- The hub slides on a tripod's centre column and ties the three legs together through struts. The tripod carries a camera crane.
- Column: 32 mm tube, vertical; its axis is the datum.
- Struts: three at 120 degrees, each 6 mm thick with an end radius of 8.5 mm. They turn on 8 mm shoulder screws with M6 x 11 threads, whose axes lie tangentially, 38 mm from the column's axis.
- The struts point slightly down when the legs are spread, and almost straight down when they are folded.
- At full spread the hub rests on a stop collar of 50 mm diameter. It must also lock by hand anywhere on the column.
- Load: up to 650 N of pull in one strut.
- Used outdoors, 60 needed a year.

Three pulls of up to 650 N meet here, and the hub must still slide by hand. It is milled from 6061 plate, 24 mm thick, with one plan contour.

The bore is 32.2 mm, which leaves 0.2 mm to slide on. The body's radius is 26 mm: the strut ends come in to 38 - 8.5 = 29.5 mm, so they pass outside it at every angle. That leaves a wall of about 10 mm, enough thread for an M8 hand knob that locks the hub on the column.

Each strut lies on the side of a 12 mm lug, tapped M6 right through for its shoulder screw. The pull acts 9 mm from the lug's middle. With that bending, the section at the hole sees about 17 MPa. Fillets of 6.5 mm join the lugs to the body and let a stout cutter run round the contour.

CAD program (FreeCAD, mm):

```python
"""Spreader hub."""

import math
import FreeCAD as App
import Part
from FreeCAD import Vector

BOND = 0.1
COLUMN_D = 32
SPREADER_R = 38
SPREADER_H = 24
STRUT_LUG = 12
Y = Vector(0, 1, 0)
Z = Vector(0, 0, 1)


def polar(r, angle):
    return Vector(r * math.cos(math.radians(angle)), r * math.sin(math.radians(angle)), 0)


def drill(shape, places, d, depth, lead_in=0):
    """Drill at each place, a point and the direction out of the face."""
    for point, out in places:
        shape = shape.cut(Part.makeCylinder(d / 2, depth, point, -out))
        if lead_in:
            shape = shape.cut(Part.makeCone(d / 2 + lead_in, d / 2, lead_in, point, -out))
    return shape


THIRDS = (0, 120, 240)
SPREADER_HOLES = []
for a in THIRDS:
    turn = App.Rotation(Z, a)
    SPREADER_HOLES.append((turn.multVec(Vector(SPREADER_R, STRUT_LUG / 2, 0)), turn.multVec(Y)))
SPREADER_LOCK = [(polar(27, 60), polar(1, 60))]  # starts 1 mm outside the rim

hub_r = 26
corner_r = 6.5
lug_end = SPREADER_R - 8 + 32 / 2
half_lug = STRUT_LUG / 2

# The inside corners, that a cutter leaves round
center_y = half_lug + corner_r
center_x = math.sqrt((hub_r + corner_r) ** 2 - center_y ** 2)
center = Vector(center_x, center_y, 0)
on_rim = center * (hub_r / (hub_r + corner_r))
on_lug = Vector(center_x, half_lug, 0)
middle = center + (on_rim + on_lug - center * 2).normalize() * corner_r


def below(p):
    return Vector(p.x, -p.y, p.z)


# One lug and the rim up to the next lug
tip = Vector(lug_end, half_lug, 0)
next_rim = App.Rotation(Z, 120).multVec(below(on_rim))
third = [
    Part.Arc(below(on_rim), below(middle), below(on_lug)).toShape(),
    Part.LineSegment(below(on_lug), below(tip)).toShape(),
    Part.LineSegment(below(tip), tip).toShape(),
    Part.LineSegment(tip, on_lug).toShape(),
    Part.Arc(on_lug, middle, on_rim).toShape(),
    Part.Arc(on_rim, polar(hub_r, 60), next_rim).toShape(),
]
plan = Part.Wire([e.rotated(Vector(0, 0, 0), Z, a) for a in THIRDS for e in third])
plan.translate(Vector(0, 0, -SPREADER_H / 2))

hub = Part.Face(plan).extrude(Vector(0, 0, SPREADER_H))
hub = drill(hub, [(Vector(0, 0, SPREADER_H / 2), Z)], COLUMN_D + 2 * BOND, SPREADER_H, lead_in=0.5)
hub = drill(hub, SPREADER_HOLES, 6, STRUT_LUG)
hub = drill(hub, SPREADER_LOCK, 8, 13)

result = hub
Part.show(result)
```
